Half of a field robot's working bay is open to the sky and needs a cover against rain and light.

- Two parallel cross members border the opening. Each is 30 mm wide with a flat top, and they are 296 mm apart inside.
- Along them the free length is 535 mm, between a saddle at one end and the fork plates that hold the members at the other. Both stand higher than the members' tops, and reach 4 mm into the gap between the members.
- Above the front member runs an arm of the robot's differential, 54 mm over the members' tops. A camera cable crosses the front corner by the forks, about 10 mm over them.
- An attendant lifts the cover off by hand, without tools, many times a day.
- It must not slide off while the robot drives and tilts.
- Load: its own weight and a resting hand, 50 N.
- 10 a year.

No tools and frequent lifting suggest a cover that simply rests in place. The sheet is 356 mm wide, so it lies on the full width of both members.

At each end a flange is bent down, so that the edge hangs 14 mm below the members' tops. It is 294 mm long and drops into the 296 mm gap, which stops the cover from sliding sideways and stiffens its ends. Over the flanges the cover is 526 mm long, so the saddle and the forks stop it after 4 or 5 mm the other way. The arm and the cable over its front edge keep it from going straight up: the attendant raises the rear edge about 50 mm, which lifts the flanges over the rear member, and draws the cover back.

In 2 mm aluminium 5052 it weighs about 1 kg, easy for one hand. Only that weight holds it down, so a strong gust could lift it. It is laser-cut and flanged, then painted.

The model, in OpenSCAD:

```openscad
// Lid.

$fn = 96;
eps = 0.01;

MEMBER_X = 163;
MEMBER_W = 30;
LID_Y = [-570, -44];
LID_T = 2;
LID_DROP = 14;

y = (LID_Y[1] - LID_Y[0]) / 2;
between = MEMBER_X - MEMBER_W / 2 - 1;

// Area from bottom up to top, w to each side, with its upper corners rounded.
module outline(w, bottom, top, r) {
    hull() {
        for (side = [-1, 1])
            translate([side * (w - r), top - r])
                circle(r);
        translate([-w, bottom])
            square([2 * w, 1]);
    }
}

// Section of the bent sheet, t thick; r is the inside radius.
module bent(t, r) {
    difference() {
        outline(y, -LID_DROP, LID_T, r + t);
        outline(y - t, -LID_DROP - eps, LID_T - t, r);
    }
}

union() {
    // its two flanges drop between the cross members
    rotate([90, 0, 90])
        linear_extrude(2 * between, center = true)
            bent(LID_T, LID_T);
    translate([0, 0, LID_T / 2])
        cube([2 * MEMBER_X + MEMBER_W, 2 * y - 6 * LID_T, LID_T], center = true);
}
```
